- Shields an electric wheel motor, slung under a ground robot, from stones and stumps. The motor is cooled by the air round it.
- Datum: the axle line, and the inboard face of a 4 mm steel flange that carries the guard.
- Flange: its edge lies 132 mm from the axle, from 38 degrees above to 102 degrees below the line that runs from the arm's pivot out through the axle.
- Motor: 160 mm across, ending 142 mm inboard of the flange. A narrower tail cover follows.
- A cable plug points back toward the pivot and reaches 137 mm from the axle; it must stay free.
- Nothing may hang more than 155 mm below the axle.
- Worst load: 2.6 kN if the vehicle grounds on it.
- 100 a year.

Stones come mainly from below and from the vehicle's end, and the plug needs the side toward the pivot, so half a shell is enough. It covers 180 degrees, from 38 above to 142 below the arm's line.

It is 2 mm S235, laser cut and bent on a press brake into nine flats with 20 degrees between them. Each flat has five 19 mm holes for cooling air, and their edges stay 13 mm from the bend lines, so the bends don't distort them. The inside lies 129 mm from the axle, 49 mm off the motor.

The shell reaches 181 mm from the flange, past the motor's end. Grounding at its tip gives 2.6 kN x 181 mm = 470 Nm. On the 140 degree arc that the flange holds, about 7,700 mm³, that is roughly 60 MPa. A sharp stone may still dent it, which is accepted.

The part in build123d (millimetres):

```python
"""Guard. Perforated facets round the motor; z runs along the axle."""

from math import cos, radians, sin, tan
from build123d import *

PLATE_X = 280
GUARD_X, GUARD_T, GUARD_R, GUARD_APOTHEM, GUARD_FACETS, GUARD_STEP, GUARD_START = 95, 2, 2, 129, 9, 20, 28
GUARD_HOLE_D, GUARD_HOLE_XS = 19, (121, 153.5, 186, 218.5, 251)
GUARD_FLANGE_T = 4


def polar(r, angle):
    return r * cos(radians(angle)), r * sin(radians(angle))


def setback(r, angle):
    """From a sheet's sharp corner to where a bend of outer radius r begins."""
    return r * tan(radians(angle / 2))


def polygon(points, r=0):
    """A face that looks along +z, with corners of radius r."""
    face = Face(Wire.make_polygon(points))
    face = face.fillet_2d(r, face.vertices()) if r else face
    return face if face.normal_at().Z > 0 else -face


def span(x0, x1, y0, y1):
    return [(x0, y0), (x1, y0), (x1, y1), (x0, y1)]


def holes(d, points):
    with Locations(*points):
        Circle(d / 2, mode=Mode.SUBTRACT)


def radial(r, z, angle):
    """The plane that touches a cylinder of radius r at that angle and height."""
    return Plane((*polar(r, angle), z), x_dir=(0, 0, 1), z_dir=(*polar(1, angle), 0))


def bend(plane, a, b, angle, t, r):
    """Bends the sheet that lies on a plane along a-b, up for a positive angle. Gives the plane of the flange, which lies left of a-b."""
    start, end = plane.from_local_coords(a), plane.from_local_coords(b)
    root, lift = Plane(start, x_dir=end - start, z_dir=plane.z_dir), t + r if angle > 0 else -r
    section = Plane(start, x_dir=root.x_dir, z_dir=-root.y_dir) * polygon(span(0, (end - start).length, 0, t))
    revolve(section, Axis(start + root.z_dir * lift, root.x_dir * angle), abs(angle))
    return Plane(root.location * Pos(0, 0, lift) * Rot(angle, 0, 0) * Pos(0, 0, -lift))


GUARD_W, GUARD_FLAT = PLATE_X - GUARD_FLANGE_T - GUARD_X, 2 * setback(GUARD_APOTHEM - GUARD_R, GUARD_STEP)
GUARD_BASE = Plane(radial(GUARD_APOTHEM, 0, GUARD_START).location * Pos(0, -GUARD_FLAT / 2))

facet = GUARD_BASE
with BuildPart() as p:
    for k in range(GUARD_FACETS):
        if k:
            facet = bend(facet, (0, GUARD_FLAT), (GUARD_W, GUARD_FLAT), -GUARD_STEP, GUARD_T, GUARD_R)
        with BuildSketch(facet):
            Rectangle(GUARD_W, GUARD_FLAT, align=Align.MIN)
            holes(GUARD_HOLE_D, [(GUARD_W / 2 + x - GUARD_HOLE_XS[2], GUARD_FLAT / 2) for x in GUARD_HOLE_XS])
        extrude(amount=GUARD_T)

result = p.part
```
